Between the roll and the pitch drive of a humanoid's waist, one bracket carries the whole upper body. Datum: a point on the roll axis; x left, y back, z up.

- Roll drive: lies ahead of the bracket, output face at y 54, looking back. Axis along y through the datum. Its 80 mm body sits in a ring 84 mm across, which starts 1 mm ahead of the output face.
- Pitch drive: output face at x −39, looking right. Axis along x, 92 mm above the datum. Its 80 mm body lies to the left of that face.
- Both outputs: pilot 30 mm, eight M4 on 50 mm, one 5 mm dowel, above the roll axis and below the pitch axis.
- The roll joint moves 20° each way, the pitch joint too.
- Peak moments: 110 N m in roll, 180 N m in pitch.
- A lead comes out of the pitch output, passes round the back and enters the roll output. It has to be held on the way.
- Stiffness counts, since any give here sways the head. 50 a year.

The two output faces stand at right angles, one behind the roll drive and one beside the pitch drive. Two plates that meet in an upright corner join them by the shortest way. They are milled from one block of 7075-T6, because a bolted corner would give.

Both plates are 12 mm thick. The pitch moment settles this. It bends the rear plate just above the roll output, where 70 mm of width remain: 180 N m / (70 × 12² / 6 mm³) = 107 MPa. A plate of 8 mm would see 241 MPa there and bend more than three times as far.

A 10.5 mm fillet runs along the inside of the corner over its 72 mm height. Each output has its pilot bore, a reamed dowel hole and eight M4 screws. Their heads are sunk 6 mm, so they clamp the other 6 mm.

Two 3.4 mm holes in the side plate take a cable tie, which holds the lead halfway between the joints.

CAD program (CadQuery, mm):

```python
"""Waist cross."""

import math
import cadquery as cq

WAIST_PITCH_Z = 92
SLIP = 0.02
LEAD = 0.3
CLEAR, SINK = 4.5, 7.5  # M4
BOLTS = 8
PILOT, BOLT_CIRCLE = 30, 50
DOWEL = 5


def web(corner, u, v, radius):
    """The fillet in an inside corner whose two faces run the ways u and v, each +1 or -1."""
    x, y = corner
    middle = radius * (1 - math.sqrt(0.5))
    return (
        cq.Workplane("XY")
        .moveTo(x, y)
        .lineTo(x + u * radius, y)
        .threePointArc((x + u * middle, y + v * middle), (x, y + v * radius))
        .close()
    )


def wrap(plane, *circles):
    """The outline that a band takes anticlockwise round circles (u, v, radius); radius 0 is a corner, a negative one a hollow."""
    spans = []
    for (u0, v0, r0), (u1, v1, r1) in zip(circles, circles[1:] + circles[:1]):
        way = math.atan2(v1 - v0, u1 - u0) - math.asin((r1 - r0) / math.hypot(u1 - u0, v1 - v0))
        s, c = math.sin(way), math.cos(way)
        spans.append(((u0 + r0 * s, v0 - r0 * c), (u1 + r1 * s, v1 - r1 * c)))
    outline = plane.moveTo(*spans[0][0])
    for (_, end), (onward, _) in zip(spans, spans[1:] + spans[:1]):
        outline = outline.lineTo(*end)
        if math.dist(end, onward) > 1e-6:
            outline = outline.tangentArcPoint(onward, relative=False)
    return outline.close()


def output_seat(body, seat, thick, sunk):
    """Pilot bore, dowel hole and screw holes, from the side of the screw heads, with x toward the dowel."""
    mouth = seat.toWorldCoords((0, 0, -thick)).toTuple()
    return (
        body.copyWorkplane(cq.Workplane(seat))
        .pushPoints([(0, 0)])
        .hole(PILOT, thick)
        .edges(cq.selectors.NearestToPointSelector(mouth))
        .chamfer(LEAD)
        .pushPoints([(BOLT_CIRCLE / 2, 0)])
        .hole(DOWEL + SLIP, thick)
        .polarArray(BOLT_CIRCLE / 2, 180 / BOLTS, 360, BOLTS)
        .cboreHole(CLEAR, SINK, sunk, thick)
    )


TIE_HOLE = 3.4
WAIST_T = 12  # both plates of the waist cross

front, face = 54, -39
back, outer, top = front + WAIST_T, face - WAIST_T, WAIST_PITCH_Z + 8

roll_plate = wrap(
    cq.Workplane("XZ", origin=(0, front, 0)),
    (0, 0, 31), (face + 14, top, 0), (outer, top, 0), (outer, 28, 0),
).extrude(-WAIST_T)
pitch_plate = wrap(
    cq.Workplane("YZ", origin=(outer, 0, 0)),
    (0, WAIST_PITCH_Z, 31), (front - 16, 28, 0), (front, 28, 0), (front, top, 0), (front - 8, top + 11, -11),
).extrude(WAIST_T)
corner_web = web((face, front), 1, -1, 10.5).extrude(top - 28).translate((0, 0, 28))
cross = roll_plate.union(pitch_plate).union(corner_web)

cross = output_seat(cross, cq.Plane((0, back, 0), (0, 0, 1), (0, 1, 0)), WAIST_T, 6)
cross = output_seat(cross, cq.Plane((outer, 0, WAIST_PITCH_Z), (0, 0, -1), (-1, 0, 0)), WAIST_T, 6)

tie_holes = (
    cq.Workplane("YZ", origin=(outer, 0, 0))
    .pushPoints([(27, 59), (33, 65)])
    .circle(TIE_HOLE / 2)
    .extrude(WAIST_T)
)
result = cross.cut(tie_holes)
```
